A robot's soft skins come off by hand. This part is the corner of one skin: it joins two air muscles to a ball on the frame.

From the ball's centre, with x toward the middle of the skin:

- The ball is 8 mm in diameter, on a neck of 4.5 or 5 mm. The part goes on and comes off from above.
- It tilts 27° every way on the thin neck; on the thick one, 14° toward x and 26° elsewhere.
- Two muscles leave at +30° and −30°, and each swings up to 19° from there as the corner closes to 22° and opens to 94°. Each ends in a round bead, 6.6 mm across and centred 11.2 mm out, which must not pull through. The muscle's barb, 5.4 mm across with its sleeves, must pass.
- An air elbow stands behind one bead and is slid in at a slant, over the ball.
- Each muscle pulls up to 56 N.
- A fabric tab is glued on 4.5 mm below the centre.
- Three hundred a year.

The muscles' pull always points toward x, which draws the back of a cup against the ball. So the back can be stiff and let the ball pass, and only the front 90° needs to snap. There the throat is 7.4 mm, catching the ball by 0.3 mm, and two 0.8 mm slits free the lips. Below it the seat flares, which leaves the thin neck about 28° of tilt.

A ring with a 1.6 mm wall, 21 × 20 mm, joins the cup to both eyes. Each eye narrows to 5.6 mm: the barb passes with 0.1 mm a side, and the bead seats in a matching hollow. Outward the eye flares to 6.5 mm, so the muscle's 4.4 mm cuff can swing its 19° with the soft sleeves pressed by less than 0.1 mm. At 56 N on about 5 mm² the seat sees 11 MPa.

The ring is 9 mm high at the eyes and falls to about 5 mm at the cup, which leaves the elbow a way in. Its flat underside takes the tab.

The lips flex at every change of skin, so the clip is powder printed in tough PA12; a mould would need several slides.

CAD program (CadQuery, mm):

```python
"""Clip. A thin ring with an eye for each of two muscles, and a slit cup that snaps onto the hub's ball.
The muscles draw the cup's back onto the ball. The ring holds that back stiff, so only the free lips at the front catch."""

import math
import cadquery as cq

PLAY, LEAD = 0.2, 0.5  # a side on printed fits; twice LEAD comes off the radius of the ring's back corner
BALL_D = 8
CORNER, EYE_R, FACET_R = 60, 11.2, 14  # between its two eyes; from the ball to each eye's seat, and to the outside of the ring
RING_H, RING_BACK_H, RING_WALL, RING_CORNER, RING_NOSE, RING_EDGE = 9, 5, 1.6, 4.5, 9, 0.6
CUP_D, THROAT_D, LIP_ARC, CUP_LEAD, SLIT_W, SLIT_TOP = 10.2, 7.4, 90, 3, 0.8, 2.4  # its lips snap over the ball by 0.3
EYE_D, EYE_MOUTH_D = 5.6, 6.6  # the barb passes with its sleeves on, the binding doesn't
MUSCLE_D = 9
BINDING_D = 6.6
FLOOR_Z = -MUSCLE_D / 2

seat, side = BALL_D / 2 + PLAY, CUP_D / 2 + PLAY
throat = (THROAT_D / 2, -math.sqrt(seat ** 2 - (THROAT_D / 2) ** 2))
way = (BALL_D + PLAY) / 2
half = math.radians(CORNER / 2)
EYES = [cq.Vector(EYE_R * math.cos(half), y * EYE_R * math.sin(half), 0) for y in (-1, 1)]
shoulder_x = FACET_R * math.cos(half) - side * math.sin(half)
shoulder_y = FACET_R * math.sin(half) + side * math.cos(half)
eye_x = math.sqrt(BINDING_D ** 2 - EYE_D ** 2) / 2

clip = (
    cq.Workplane("XY", origin=(0, 0, FLOOR_Z))
    .polyline([(-side / math.sin(half), 0), (shoulder_x, -shoulder_y), (FACET_R / math.cos(half), 0), (shoulder_x, shoulder_y)])
    .close()
    .extrude(RING_H)
    .edges("<X").fillet(side - 2 * LEAD)
    .edges("<Y or >Y").fillet(RING_CORNER)
    .edges(">X").fillet(RING_NOSE)
    .faces("|Z").shell(-RING_WALL)
)

# the ring's crown falls toward the cup
drop = RING_H - RING_BACK_H
crown = ((EYE_R + side) ** 2 + drop ** 2) / (2 * drop)
clip = clip.intersect(
    cq.Workplane("XZ")
    .moveTo(EYE_R, FLOOR_Z + RING_H - crown - PLAY / 2)
    .circle(crown)
    .extrude(FACET_R, both=True)
)
clip = clip.edges().filter(lambda edge: edge.BoundingBox().zmin > FLOOR_Z + 1).fillet(RING_EDGE)

below = cq.Workplane("XY", origin=(0, 0, FLOOR_Z - CUP_D)).box(4 * FACET_R, 4 * FACET_R, CUP_D, centered=(True, True, False))
clip = clip.union(cq.Workplane("XY").sphere(CUP_D / 2)).cut(below)

# ball seat, flared below its throat
clip = clip.cut(
    cq.Workplane("XZ")
    .moveTo(0, seat)
    .threePointArc((seat, 0), throat)
    .lineTo(throat[0] * FLOOR_Z / throat[1], FLOOR_Z)
    .lineTo(0, FLOOR_Z)
    .close()
    .revolve(360, (0, 0, 0), (0, 1, 0))
)

# behind the lips the ball passes, over a lead-in
clip = clip.cut(
    cq.Workplane("XZ")
    .polyline([(0, 0), (0, FLOOR_Z), (way + CUP_LEAD, FLOOR_Z), (way, FLOOR_Z + CUP_LEAD), (way, 0)])
    .close()
    .revolve(360 - LIP_ARC, (0, 0, 0), (0, 1, 0))
    .rotate((0, 0, 0), (0, 0, 1), LIP_ARC / 2)
    .translate((PLAY / 2, 0, 0))
)

for eye in EYES:
    out = eye.normalized()
    slit = (
        cq.Workplane(cq.Plane((0, 0, SLIT_TOP - CUP_D / 2), (0, 0, 1), out))
        .slot2D(CUP_D, SLIT_W)
        .extrude(side)
    )
    binding = cq.Workplane(cq.Plane(eye, (0, 0, 1), out)).sphere(BINDING_D / 2)
    mouth = cq.Solid.makeCone(
        EYE_D / 2, EYE_MOUTH_D / 2, FACET_R - EYE_R - eye_x + 2 * PLAY, eye + out * (eye_x - PLAY), out
    )
    clip = clip.cut(slit).cut(binding).cut(cq.Workplane(obj=mouth))

result = clip
```
